A slider's motor lies beside its body and drives the ball screw by a 6 mm wide belt; this part holds the motor, houses the belt and bolts to the rear housing. From that joint, the base and the screw's centre line, the screw's axis is at height 25.5 and the motor's 54 mm to the left at 24; the housing's open end is 58 mm wide, centred on the screw, and reaches from height 0.5 to 47; its M3 threads are at ±22.5, height 25.5, and ±13, height 7.5, with 3 mm dowels at 0, height 5.5, and 16 left, height 42. The motor has a 22 mm pilot and M3 threads 31 mm square, its face lies 4 mm behind the joint, and a 46 mm square tube round it has M2.5 threads 39 mm square. The pulleys are up to 21.5 mm across and end 19.5 mm behind the joint, the belt needs 20 N of tension, a hand may press on the tube with 200 N, dust must stay out, and 10,000 are needed yearly.

The part is both bracket and belt case, an open box with bosses, so it is die cast in A380; seats, slots and holes are machined and the outside painted.

The case is 106 x 46 mm and 21 mm deep, which covers the pulleys. It steps back 4 mm behind the motor to meet its face. The floor is 4 mm thick at the housing and 3.5 mm at the motor.

Slots for the pilot and the four motor screws give 1.5 mm of travel to tighten the belt. An opening of about 23 mm lets the case go on over the screw's pulley when that is already fitted.

The hand's 200 N acts 46 mm from the middle of the dowels, which are 40 mm apart: 9.2 N m / 0.040 = 230 N on each, besides 100 N of direct load. Steel dowels take that, so the screws needn't carry it in shear.

A 1 mm rebate with four M3 threads takes a lid against dust.

The model, in CadQuery:

```python
"""Return plate."""

import math
import cadquery as cq

PITCH = {2.5: 0.45, 3: 0.5, 4: 0.7, 5: 0.8, 18: 1}
CLEAR = {2.5: 2.9, 3: 3.4, 4: 4.5}
DRILL_ANGLE = 140
DOWEL_HOLES = (2.98, 3.02)  # pressed, free
AXIS_Z = 25.5  # ball screw
BODY_W = 58
CAST_DRAFT = 1.2
CORE_DRAFT = 3
CAST_R = 0.55  # in the corners of cored pockets
REAR_R = 3
M3_THREAD = (7, 8.5)  # thread and core hole in the castings
TEETH = 30
BELT_PITCH = 2
BELT_TEETH = 84
CENTRES = (BELT_TEETH - TEETH) * BELT_PITCH / 2
MOTOR_Z = 24
BELT_TILT = math.degrees(math.asin((AXIS_Z - MOTOR_Z) / CENTRES))
MOTOR_X = -CENTRES * math.cos(math.radians(BELT_TILT))
CASE_L = 21
CASE_H = 46
CASE_STEP = 4
CASE_WALL = 2.6
CASE_FLOOR = (4, 7.5)  # behind the body, behind the motor
CASE_OPENING = 23
CASE_SCREWS = [(s * x, z) for s in (-1, 1) for x, z in ((22.5, AXIS_Z), (13, 7.5))]
DOWELS = [(0, 5.5), (-16, 42)]
CASE_X = (MOTOR_X - CASE_H / 2, BODY_W / 2)
LID_T = 1  # cover plate
LID_INSET = 1
LID_SCREWS = [(x, MOTOR_Z + s * z) for x, z in ((CASE_X[0] + 5, 8), (CASE_X[1] - 5, 18)) for s in (-1, 1)]
TENSION = (-0.5, 1)  # the motor's travel in its slots
MOTOR_PILOT = (22, 2)
MOTOR_SQUARE = 31
MOTOR_HOLES = [(s * MOTOR_SQUARE / 2, t * MOTOR_SQUARE / 2) for s in (-1, 1) for t in (-1, 1)]
TUBE_SCREWS = [(s * 19.5, t * 19.5) for s in (-1, 1) for t in (-1, 1)]
TUBE_SINK = (5, 6)  # diameter, and the heads' seat in the return plate


def tan(degrees):
    return math.tan(math.radians(degrees))


def at_y(y, x=0, z=0):
    """The plane across the body at y; its sketch axes are x and z, its normal is -y."""
    return cq.Workplane("XZ", origin=(x, y, z))


def outline(corners):
    """A polygon of corners (u, v) or (u, v, radius)."""
    wire = cq.Wire.makePolygon([cq.Vector(c[0], c[1], 0) for c in corners], close=True)
    for u, v, radius in (c for c in corners if len(c) == 3):
        point = cq.Vector(u, v, 0)
        corner = min(wire.Vertices(), key=lambda p: (p.Center() - point).Length)
        wire = wire.fillet2D(radius, [corner])
    return wire


def cored(wire, y, depth, draft):
    """Pockets from y toward -y, drafted, with rounded floors."""
    floor = wire.offset2D(-depth * tan(draft), "intersection")[0].translate(cq.Vector(0, 0, depth))
    return (
        cq.Workplane(obj=cq.Solid.makeLoft([wire, floor]))
        .faces(">Z")
        .edges()
        .fillet(CAST_R)
        .rotate((0, 0, 0), (1, 0, 0), 90)
        .translate((0, y, 0))
    )


def case_prism(inset, depth, draft):
    """The case's rounded outline, drafted from its open side toward -y."""
    sketch = (
        cq.Sketch()
        .rect(CASE_X[1] - CASE_X[0] - 2 * inset, CASE_H - 2 * inset)
        .vertices()
        .fillet(REAR_R - inset)
        .reset()
    )
    return at_y(CASE_L, sum(CASE_X) / 2, MOTOR_Z).placeSketch(sketch).extrude(depth, taper=draft)


def case_blank():
    """The return plate as cast, without its cored holes; y = 0 is its joint with the rear housing."""
    ledge = CASE_L - LID_T
    wall = CASE_WALL - 0.3
    left, right = CASE_X[0] + wall, CASE_X[1] - wall
    bottom = MOTOR_Z - CASE_H / 2 + wall
    (x0, z0), (x1, z1) = LID_SCREWS[0], LID_SCREWS[2]
    half = [  # around the bosses of the cover plate's screws
        (left, z0 + 3),
        (x0 + 3, z0 + 3, 2.9),
        (x0 + 3, z0 - 3, 2.9),
        (left, z0 - 3),
        (left, bottom),
        (x1 - 3, bottom),
        (x1 - 3, z1 + 3, 2.9),
        (right, z1 + 3),
    ]
    room = outline(half + [(u, 2 * MOTOR_Z - v, *radius) for u, v, *radius in reversed(half)])

    # the floor behind the motor
    step = -BODY_W / 2 + CASE_WALL
    motor_floor = (
        cq.Workplane("XY")
        .add(outline([(2 * CASE_X[0], 0), (step + 0.7, 0), (step, CASE_FLOOR[1], 1), (2 * CASE_X[0], CASE_FLOOR[1])]))
        .toPending()
        .extrude(2 * CASE_H)
    )
    pocket = cored(room, ledge, ledge - CASE_FLOOR[0], CORE_DRAFT - 0.5).cut(motor_floor)

    joint_step = (
        cq.Workplane("XY")
        .polyline([(2 * CASE_X[0], 0), (-BODY_W / 2 + 0.3, 0), (-BODY_W / 2, CASE_STEP), (2 * CASE_X[0], CASE_STEP)])
        .close()
        .extrude(2 * CASE_H)
    )
    # the cover plate's rebate
    rebate = case_prism(LID_INSET - 0.25, LID_T, 5)
    # the screw's pulley passes here
    opening = at_y(CASE_FLOOR[0], 0, AXIS_Z).circle(CASE_OPENING / 2 + 0.3).extrude(CASE_FLOOR[0], taper=4.5)

    return (
        case_prism(-CASE_L * tan(CAST_DRAFT), CASE_L, CAST_DRAFT)
        .cut(joint_step)
        .cut(rebate)
        .cut(pocket)
        .cut(opening)
    )


slot_x = MOTOR_X + sum(TENSION) / 2
travel = TENSION[1] - TENSION[0]
tube_screws = [(MOTOR_X + x, MOTOR_Z + z) for x, z in TUBE_SCREWS]

case = (
    case_blank()
    .copyWorkplane(at_y(0))
    .pushPoints(CASE_SCREWS)
    .circle(CLEAR[3] / 2)
    .cutBlind(-CASE_FLOOR[1])
    .pushPoints(DOWELS)
    .circle(DOWEL_HOLES[1] / 2)
    .cutBlind(-CASE_FLOOR[1])
    # slots, to tighten the belt
    .pushPoints([(slot_x, MOTOR_Z)])
    .slot2D(travel + MOTOR_PILOT[0] + 0.1, MOTOR_PILOT[0] + 0.1)
    .cutBlind(-CASE_FLOOR[1])
    .pushPoints([(slot_x + x, MOTOR_Z + z) for x, z in MOTOR_HOLES])
    .slot2D(travel + CLEAR[3], CLEAR[3])
    .cutBlind(-CASE_FLOOR[1])
    .pushPoints(tube_screws)
    .circle(CLEAR[2.5] / 2)
    .cutBlind(-CASE_FLOOR[1])
    .copyWorkplane(at_y(TUBE_SINK[1]))
    .pushPoints(tube_screws)
    .circle(TUBE_SINK[0] / 2)
    .cutBlind(-CASE_L)
)

# blind tapped holes with their drill points
core = (3 - PITCH[3]) / 2
thread_depth, core_depth = M3_THREAD
tapped = (
    cq.Workplane("XY")
    .polyline(
        [
            (0, 0),
            (3 / 2, 0),
            (3 / 2, -thread_depth),
            (core, -thread_depth),
            (core, -core_depth),
            (0, -core_depth - core / tan(DRILL_ANGLE / 2)),
        ]
    )
    .close()
    .revolve(360, (0, 0, 0), (0, 1, 0))
)
for x, z in LID_SCREWS:
    case = case.cut(tapped.translate((x, CASE_L - LID_T, z)))

result = case
```
